A desk calendar of 530 g stands on a polished metal slab, and needs a foot that grips the desk and doesn't scratch it.

Datum: the middle of the slab's underside between its two nut pockets; x sideways, y to the back.

- The slab has straight sides at x = ±77.5 and a straight back at y = 25. Its front is an arc from y = -39 at the sides to y = -60 in the middle.
- Nut pockets 11 mm across lie at x = ±15, y = 0. A 5.5 mm socket must reach them after the foot is on. Nothing stands out of them.
- The calendar must resist a sideways push of 2 N.
- A hand may press with 100 N at x = ±66, and the calendar mustn't tip.
- The foot shouldn't show from a chair.
- Needed: 3,000 a year.

Resisting 2 N with 530 g takes a friction of at least 0.39 (2 / (0.53 x 9.81)). Rubber on a polished desk is assumed to give about 0.5, which is to be tested.

One sheet, 1 mm thick, is cut on a steel-rule die and glued on. A single piece is quicker to place than four feet, and it supports the slab almost to its edge: it reaches x = ±74.5, beyond the 100 N at 66, so the calendar can't tip.

The outline follows the slab's, 3 mm further in at the sides, at the back and at the middle of the bow. From a chair the slab's edge hides it. Two 13 mm holes leave 1 mm around each 11 mm pocket, so the pad needn't be placed exactly and the nuts can still be tightened later.

The model, in FreeCAD:

```python
"""Pad. z = 0 is its face on the desk; the slab's underside, the brief's datum, is at z = PAD_T."""

import FreeCAD as App
import Part
from FreeCAD import Vector

BASE_W = 155
BASE_BACK = 25
BASE_SIDE, BASE_FRONT = -39, -60  # the ends and the crown of the bow
CORNER_R = 2
PAD_T, PAD_INSET, PAD_HOLE_D = 1, 3, 13  # the holes leave the lock nuts in reach
DISC_X = 15
SCREW_PLACES = [(-DISC_X, 0), (DISC_X, 0)]

half, back = BASE_W / 2 - PAD_INSET, BASE_BACK - PAD_INSET
side, front = BASE_SIDE + PAD_INSET / 2, BASE_FRONT + PAD_INSET

sides = Part.makePolygon([
    Vector(half, side, 0),
    Vector(half, back, 0),
    Vector(-half, back, 0),
    Vector(-half, side, 0),
])
bow = Part.Arc(Vector(-half, side, 0), Vector(0, front, 0), Vector(half, side, 0)).toShape()
pad = Part.Face(Part.Wire(sides.Edges + [bow])).extrude(Vector(0, 0, PAD_T))

corners = [e for e in pad.Edges if e.BoundBox.ZLength > PAD_T / 2]
pad = pad.makeFillet(CORNER_R, corners)

for x, y in SCREW_PLACES:
    pad = pad.cut(Part.makeCylinder(PAD_HOLE_D / 2, PAD_T + 2, Vector(x, y, -1)))

result = pad
Part.show(result)
```
